- The lower skin round the nose of a driverless vehicle; 200 a year.
- Datum: X from the vehicle's middle, Y from its centre line, Z from the floor.
- Outer plan: sides at Y ±510 to X 2080, slanting to (2190, ±420), then straight across. The hood above begins at Z 258.
- The side shells end at X 1932. Below Z 210 they end at X 1694, and this part takes over.
- A laser scanner looks out all round between Z 80 and 140, ahead of X 1790. Nothing may stand there.
- A sensor cover fills the nose's middle: 260 mm wide, from Z 152 up.
- Two sheets are welded to this part: a skirt under its rear ends, with its top at Z 80, and a 2 mm floor inside it, ahead of X 1790, with its underside at Z 140.
- M6 screws at X 1712 and 1769, Z 98, and an M5 at X 1942, Z 240, on both sides.
- On each side a 22 mm light strip is stuck on at Z 166, from X 1777 round to Y ±150 on the front; its lead enters at X 1867.
- It takes knocks from feet and trolleys.

Every face is upright and flat, so one strip of sheet with four bends makes the whole nose. At 200 a year that needs no tool of its own. I use 2 mm DC01, which folds and paints well, with 2 mm inside radii.

The strip runs from X 1695 on one side round to the other. It stands from Z 80 to 257.9, which leaves a 0.1 mm root gap for the weld to the hood.

All openings are cut in the flat. Ahead of X 1790 everything below Z 140 is gone, for the scanner. Behind X 1933 the wings stop at Z 209, under the shells. The middle opening leaves a 12 mm bridge below it, so the front stays in one piece.

The light strips' leads pass through 7 mm holes, one on each side.

CAD program (CadQuery, mm):

```python
"""Nose band."""

import math
import cadquery as cq

SHEET = 2
SEAM = 0.1  # root gap of a welded corner
CLEAR = {3: 3.4, 4: 4.5, 5: 5.5, 6: 6.6, 8: 9, 10: 11, 12: 13.5, 16: 17.5, 24: 26}  # ISO 273, medium
NOSE_X = 2190
NOSE_Y = 420
NOSE_CORNER_X = 2080
SIDE_Y = 510
CREASE_Z = 258
TOP_Z = 425
SEAM_X, WING_X, WING_Z = 1933, 1695, 209
SKIRT_Z = 80
SKIRT_Y = 548
SLOT_X = 1790
SLOT_Z = 140
SKIRT_SCREW_Z = 98
WING_SCREWS = (1712, 1769)
SEAM_SCREW = (1942, 240)
STRIP_X = 1777
STRIP_Z = 166
CAMERA_W = 260
COVER_Z = 152


def holes(diameter, points):
    """Drills through both sides of the band, at points in x and z."""
    return cq.Workplane("XZ").pushPoints(points).circle(diameter / 2).extrude(SKIRT_Y, both=True)


def block(x0, x1, y0, y1, z0, z1):
    """A box between its limits."""
    return cq.Workplane("XY").box(x1 - x0, y1 - y0, z1 - z0, centered=False).translate((x0, y0, z0))


def cut_corners(front, side, corner, out):
    """An end with its corners cut off, from above and from side to side, so far outside. corner: the x and the y at which a cut begins."""
    slant = math.atan2(side - corner[1], front - corner[0])
    a, b = (corner[0] + out * math.tan(slant / 2), side + out), (front + out, corner[1] + out * math.tan(math.pi / 4 - slant / 2))
    return [(a[0], -a[1]), (b[0], -b[1]), b, a]


def nose_plan(out=0):
    return cut_corners(NOSE_X, SIDE_Y, (NOSE_CORNER_X, NOSE_Y), out)


def nose(out=0):
    """The full nose within the band's outer face, so far outside, with its bends rounded."""
    return (
        cq.Workplane("XY", origin=(0, 0, SKIRT_Z))
        .polyline([(WING_X, -SIDE_Y - out), *nose_plan(out), (WING_X, SIDE_Y + out)])
        .close()
        .extrude(CREASE_Z - SKIRT_Z - SEAM)
        .edges("|Z and (not <X)")
        .fillet(2 * SHEET + out)
    )


result = (
    nose()
    .cut(nose(-SHEET))
    .cut(block(0, SEAM_X, -SKIRT_Y, SKIRT_Y, WING_Z, TOP_Z))
    .cut(block(SLOT_X, 2 * NOSE_X, -SKIRT_Y, SKIRT_Y, 0, SLOT_Z))
    .cut(holes(CLEAR[6], [(x, SKIRT_SCREW_Z) for x in WING_SCREWS]))
    .cut(holes(CLEAR[5], [SEAM_SCREW]))
    .cut(holes(7, [(STRIP_X + 90, STRIP_Z)]))  # leads of the light strips
    .cut(block(NOSE_CORNER_X, NOSE_X, -CAMERA_W / 2, CAMERA_W / 2, COVER_Z, CREASE_Z))
)
```
